A pinion, 10 wide with an 8 mm bore, keeps a gripper's two jaws in step and swings through 95° on this fixed axle. From the floor of its pocket in the aluminium body, an 8 mm H7 hole goes 15.5 deep one way; the other way the pinion must run between 1.5 and 11.5, followed by shims and a spring washer with 8 mm bores, and a loose cover whose inside floor lies at 14.7. When one jaw is blocked, both racks push the pinion the same way with 264 N each, or 528 N at 6.5 mm from the floor; lubrication is grease, renewed after more than a million cycles, and 2,000 axles are made a year.

The axle is held at one end only, since the cover is loose, so its grip in the body matters most. It goes 14 mm deep, with a press seat of 8.025 over 11.5 mm of that.

A collar, 14 across and 1.5 thick, rests on the pocket's floor and sets the pinion's height. The journal is 7.97 and ends 14.4 from the floor, 0.3 short of the cover.

The weakest section is the 7.4 mm relief behind the collar. If the seat grips only beyond it, the arm is 8 mm and the stress is 528 × 8 / 39.8 = 106 MPa. The journal's own relief, 1.5 wide, lies under the pinion, and the pinion's bore has a 0.3 chamfer at its other end, so 8.2 mm of the width bears. The bearing pressure on the journal is 528 / (8 × 8.2) = 8.0 MPa.

Long running in grease asks for a hard, smooth surface, so the axle is turned from 420 stainless, hardened to 50 HRC and ground.

The model, in CadQuery:

```python
"""Pinion axle. z = 0 is the collar's face toward the pinion, 1.5 from the pocket's floor; z points into the body."""

import cadquery as cq

RACK_Z = 12
RUNNING = 0.03  # comes off every shaft that runs or slides in a bush or bore
LEAD = 0.3  # lead-in on bores and spigots
CLIP_T = 1.2
RECESS_FREE = 1.5
RECESS_DEPTH = 18.5
RELIEF_W, RELIEF_DEPTH = 1.5, 0.3
PINION_W = 10
AXLE_D, AXLE_GRIP, AXLE_SEAT_L = 8, 0.025, 14  # H7/r6
AXLE_LEAD, AXLE_LEAD_L = 0.25, 1
AXLE_COLLAR_D = 14
LID_FLOOR = 1.1
LID_FLOAT = 0.3  # the wave washer holds the cover on its circlip, this far off the axle's end
PINION_Z = RACK_Z - PINION_W / 2
AXLE_COLLAR_L = RECESS_DEPTH - PINION_Z - PINION_W
LID_Z = RECESS_FREE + CLIP_T
AXLE_JOURNAL_L = PINION_Z + PINION_W - LID_Z - LID_FLOOR - LID_FLOAT


def turned(*corners):
    """A solid of revolution about z, from the corners (diameter, z) of its half section."""
    return (
        cq.Workplane("XZ")
        .polyline([(d / 2, z) for d, z in corners])
        .close()
        .revolve(360, (0, 0, 0), (0, 1, 0))
    )


journal, seat, neck = AXLE_D - RUNNING, AXLE_D + AXLE_GRIP, AXLE_D - 2 * RELIEF_DEPTH
collar, end = AXLE_COLLAR_L, AXLE_COLLAR_L + AXLE_SEAT_L
axle = turned(
    (0, -AXLE_JOURNAL_L), (journal, -AXLE_JOURNAL_L), (journal, -RELIEF_W), (neck, -RELIEF_W), (neck, 0), (AXLE_COLLAR_D, 0), (AXLE_COLLAR_D, collar),
    (neck, collar), (neck, collar + RELIEF_W), (seat, collar + RELIEF_W), (seat, end - AXLE_LEAD_L), (seat - 2 * AXLE_LEAD, end), (0, end))
axle = axle.faces("<Z").edges().chamfer(LEAD)

result = axle
```
